A slab lifter's tilting frame hangs on a hinge across the foot of a folded steel column, and this piece holds the hinge's two bearings in line. The column is 126 mm wide outside, with 3 mm walls. At each outer face sits a flanged bronze bush for a 16 mm pin: 20 mm outside diameter, reaching 18 mm inward, with a 24 x 2 mm flange that bears on this piece. The frame's lugs run 0.5 mm outside the flanges, and its beam comes within 27 mm of the hinge axis. A crank plate welded round the beam, midway between the column's walls, comes within 20 mm. Either bush may carry 3 kN across the axis, in wet and dusty workshops. We need 200 a year.

Both bushes need seats on one axis, so a single tube runs right through the column instead of a separate boss in each wall. It is sawn from S235, which welds readily to the column. It is 126 mm long, so its ends lie flush with the outer faces and the flanges bear on them.

The outside diameter is 28 mm and the bore 20 mm. The 4 mm wall has little to do: 3 kN acting about 7.5 mm inside the column wall gives 23 N m, or 14 MPa. With a radius of 14 mm it clears the crank plate by 6 mm and the beam by 13 mm.

Welding would pull finished seats out of round, so the bore is reamed after the tube is in the column. A 0.5 mm lead-in at each mouth starts the bushes straight. The outside is powder coated with the column.

The model, in OpenSCAD:

```openscad
// Pivot tube.

$fn = 96;

LEAD_IN = 0.5;  // at the mouth of every seat
COL_W = 126;
TILT_BORE = 20;
PIVOT_D = 28;
eps = 0.01;

module ring(outer, bore, length) {
    difference() {
        cylinder(d = outer, h = length);
        translate([0, 0, -eps])
            cylinder(d = bore, h = length + 2 * eps);
    }
}

// The chamfer at a hole's mouth, opening downwards at z = 0.
module lead_in(d, size = LEAD_IN) {
    translate([0, 0, -eps])
        cylinder(r1 = d / 2 + size + eps, r2 = d / 2 - eps, h = size + 2 * eps);
}

difference() {
    ring(PIVOT_D, TILT_BORE, COL_W);
    lead_in(TILT_BORE);
    translate([0, 0, COL_W])
        mirror([0, 0, 1])
            lead_in(TILT_BORE);
}
```
